A rack for circuit board panels stands on four legs, and a mobile robot lifts it from below. These members tie the legs together along both sides, at three heights.
- Clear distance between two legs: 635. Each leg is 50 along the rail and 30 across.
- At the two lower heights a 1.5 mm side sheet lies on the outer face and ends flush with the legs.
- At the lowest level, five cross tubes end against the inner face, 31.5 inside the legs' outer faces. They sit at the middle and at 120 and 240 to either side.
- The robot lifts on those tubes. A full rack weighs about 256 kg, half of it on each side.
- Clean board shop; no flaking coat near the panels.
- 720 a year.

The lowest rail has the hard job, and I make all six alike. Half of a full rack is 1,255 N. Spread over five cross tubes and taken as simply supported at the legs, it bends the middle with 109,000 N mm.

Square tube 30 x 30 with a 2 mm wall has a section modulus of 1,860 mm³, which gives 59 MPa. Stainless 304 yields above 200, so there is room for a rough set-down. The 30 width also fits exactly between the side sheet and the ends of the cross tubes.

The material follows from the shop: bare 304, passivated after welding, has no coat to flake. The tube is sawn square to 635 and welded between the legs. It has no holes, because everything that meets it is welded on.

CAD program (OpenSCAD, mm):

```openscad
// Rack side rail.

$fn = 96;

RACK_L = 735;
LEG = [50, 30];
RACK_TUBE = 30;
RACK_WALL = 2;
RACK_TUBE_R = 3;
RACK_SIDE_L = RACK_L - 2 * LEG[0];
eps = 0.01;

module rectangle_rounded(wide, high, radius) {
    offset(r = radius)
        square([wide - 2 * radius, high - 2 * radius], center = true);
}

// Rectangular tube along x, about its middle.
module tube(wide, high, length, wall, radius) {
    rotate([90, 0, 90])
        difference() {
            linear_extrude(height = length, center = true)
                rectangle_rounded(wide, high, radius);
            linear_extrude(height = length + 2 * eps, center = true)
                rectangle_rounded(wide - 2 * wall, high - 2 * wall, radius - wall);
        }
}

tube(RACK_TUBE, RACK_TUBE, RACK_SIDE_L, RACK_WALL, RACK_TUBE_R);
```
